Twelve countersunk screws sit round each large seam of a robot arm that works over a coffee counter. Something must cover them so that milk does not collect in their heads, and move aside by hand for service.

- The heads are 6.7 mm across and lie 0.14 mm below the floor of a groove.
- The groove is 104.8 mm in diameter, 8.2 wide and 1.1 deep.
- The cover goes into place last. Until then it can wait on a plain neck beside the groove, 107 mm across.
- At some seams the next link, 108 mm across, turns beside it.
- It is wiped daily with water and cleaner.
- It carries no load.
- 1800 a year.

A closed elastic ring needs no fastener and has no joint for milk to enter. I mould it in silicone, which stretches easily and stands the cleaning. At 1800 a year a simple compression mould is enough.

The ring is 8 mm wide, so it drops into the 8.2 mm groove and still covers the 6.7 mm heads. Its free bore is 103.8 mm, 1 mm under the groove's floor. That keeps it stretched by about 1% in place. On the 107 mm neck it is stretched by 3%, which a hand can do. As it cannot open, it must be slipped on before the links are joined.

It is 2 mm thick. In the 1.1 mm groove it stands about 0.9 mm proud, enough for a finger to roll it out. The two outer edges are rounded by 0.5 mm so that a cloth does not catch. The inner edges stay square and lie flat on the groove's floor.

The model, in build123d:

```python
"""Shoulder band."""

from dataclasses import dataclass
from build123d import *

SEAM = 0.5  # running gap between two links
SPIGOT_PLAY = 0.1  # play in diameter, taken off a spigot that countersunk radial screws centre
BAND_W, BAND_T = 8, 1.5
BAND_GRIP = 0.5  # a band's free radius is this much under its groove's
GROOVE_DEPTH = 1.1
FLANGE_T = 3  # of bearing shield and motor case
BEARING_W, BEARING_LIP = 7, 1
BRAKE_T, BRAKE_SPIGOT, BRAKE_HUB = 12, 0.8, 3  # spigot and hub clamp the rear bearing's two rings
TUBE_AT = -6.5
TUBE_BEARING_W = 4
RING_PITCH, RING_TOP, RING_LIP = 0.5, 6.5, 1
TUBE_BEARING_AT = -3.5
OUTPUT_RING_AT = 0.7
RING_PILOT_L = 2
SPACER_L, PILLAR_L = 8, 20
BOARD_T = 1.6
CAP_H = 9
CAP_GAP = 0.3  # a cap stands on its three pillars, clear of the rim
ORING_CORD = 1.5


@dataclass(frozen=True)
class Size:
    """One of the three joint sizes. Stations ending in _at are measured from the output face toward the cap."""

    name: str
    r: float  # barrel
    wall: float
    face: float  # centre to the output face
    back: float  # centre to the top of the cap
    branch: float  # centre to the end of the branch
    gear: int  # catalogue size of the strain wave unit; this and all below
    gear_d: float
    cup_d: float
    spline_w: float
    roller_w: float
    brim_t: float
    output_circle: float
    screws: int  # in each ring
    gear_screw: int
    stator_l: float
    rotor_d: float
    series: str  # shaft bearings, inner seal and encoder rings come in two sizes
    journal: float
    brake: str
    brake_d: float

    neck_r = property(lambda s: s.r - 0.5)
    groove_r = property(lambda s: s.neck_r - GROOVE_DEPTH)
    socket_r = property(lambda s: s.r - 6)
    spigot_r = property(lambda s: s.socket_r - SPIGOT_PLAY / 2)
    rebate_r = property(lambda s: s.socket_r - 1.5)
    throat_r = property(lambda s: s.socket_r - 2)
    front = property(lambda s: SEAM - s.face)
    rim = property(lambda s: s.back - CAP_H - CAP_GAP)
    lip_seat_r = property(lambda s: s.r - 3)
    oring_seat_r = property(lambda s: s.r - 2)
    oring_bore = property(lambda s: 2 * (s.oring_seat_r - ORING_CORD))
    gear_circle = property(lambda s: s.gear_d - 6)
    spline_d = property(lambda s: s.gear_d - 20)
    stator_d = property(lambda s: s.gear_d - 20)
    case_d = property(lambda s: s.gear_d - 14)
    ledge_d = property(lambda s: s.gear_d - 12)
    bearing_d = property(lambda s: s.journal + 12)
    rotor_seat = property(lambda s: s.journal + 3)
    shaft_end = property(lambda s: s.journal - 0.5)
    shaft_flats = property(lambda s: s.journal - 2)
    ring_pilot = property(lambda s: s.shaft_flats + 1)
    shaft_bore = property(lambda s: s.tube_d + 1)
    tube_d = property(lambda s: s.journal - 5)
    tube_bore = property(lambda s: s.tube_d - 3)
    tube_thread = property(lambda s: s.tube_d - RING_PITCH)
    nose_d = property(lambda s: s.shaft_flats - 0.1)
    seal_d = property(lambda s: s.gear_d + 1)
    inner_seal_d = property(lambda s: s.shaft_flats + 6)
    shaft_bearing = property(lambda s: (s.journal, s.bearing_d, BEARING_W))
    tube_bearing = property(lambda s: (s.tube_d, 27 if s.series == "Large" else 21, TUBE_BEARING_W))  # 6704 and 6702
    brake_circle = property(lambda s: s.brake_d - 8)
    lead_x = property(lambda s: s.stator_d / 2 - 3)
    roller_at = property(lambda s: s.spline_w + 1)
    brim_at = property(lambda s: s.roller_at + s.roller_w)
    shield_at = property(lambda s: s.brim_at + s.brim_t)
    case_at = property(lambda s: s.shield_at + FLANGE_T)
    ledge_at = property(lambda s: s.case_at + FLANGE_T)
    front_bearing_at = property(lambda s: s.shield_at + BEARING_LIP)
    stator_at = property(lambda s: s.front_bearing_at + BEARING_W + 1)
    rear_bearing_at = property(lambda s: s.stator_at + s.stator_l + 0.7 + BEARING_LIP)
    brake_at = property(lambda s: s.rear_bearing_at + BEARING_W + BRAKE_SPIGOT)
    spacer_at = property(lambda s: s.brake_at + BRAKE_T)
    flats_at = property(lambda s: s.brake_at - BRAKE_SPIGOT - 0.2)
    pilot_at = property(lambda s: s.brake_at + BRAKE_HUB - 0.3)
    thread_at = property(lambda s: s.brake_at + BRAKE_HUB + RING_PILOT_L)
    shaft_end_at = property(lambda s: s.spacer_at + TUBE_BEARING_AT - 0.3)
    tube_thread_at = property(lambda s: s.spacer_at + OUTPUT_RING_AT + RING_PILOT_L)
    tube_end_at = property(lambda s: s.spacer_at + RING_TOP - RING_LIP)
    board_at = property(lambda s: s.spacer_at + SPACER_L)
    pillar_at = property(lambda s: s.board_at + BOARD_T)
    boss_l = property(lambda s: s.face + s.back - s.pillar_at - PILLAR_L)
    tube_l = property(lambda s: s.tube_end_at - TUBE_AT)


SHOULDER = Size("Shoulder", r=54, wall=4.5, face=63, back=68, branch=77, gear=20, gear_d=90, cup_d=52, spline_w=8.5,
                roller_w=17.5, brim_t=3, output_circle=62, screws=12, gear_screw=35, stator_l=29, rotor_d=41,
                series="Large", journal=25, brake="Large brake", brake_d=64)


def outline(corners, plane=Plane.XZ):
    """A closed sketch through (u, v) corners. A third number rounds that corner, or chamfers it if negative."""
    with BuildSketch() as sketch:
        Polygon(*[corner[:2] for corner in corners], align=None)
        for u, v, size in (corner for corner in corners if len(corner) == 3):
            vertex = sketch.vertices().sort_by_distance((u, v, 0))[0]
            if size > 0:
                fillet(vertex, size)
            elif size < 0:
                chamfer(vertex, -size)
    return plane * sketch.sketch


s = SHOULDER

inside, outside = s.groove_r - BAND_GRIP, s.groove_r + BAND_T
with BuildPart() as part:
    revolve(outline([(inside, -BAND_W / 2), (outside, -BAND_W / 2, 0.5), (outside, BAND_W / 2, 0.5),
                     (inside, BAND_W / 2)]), Axis.Z)

result = part.part
```
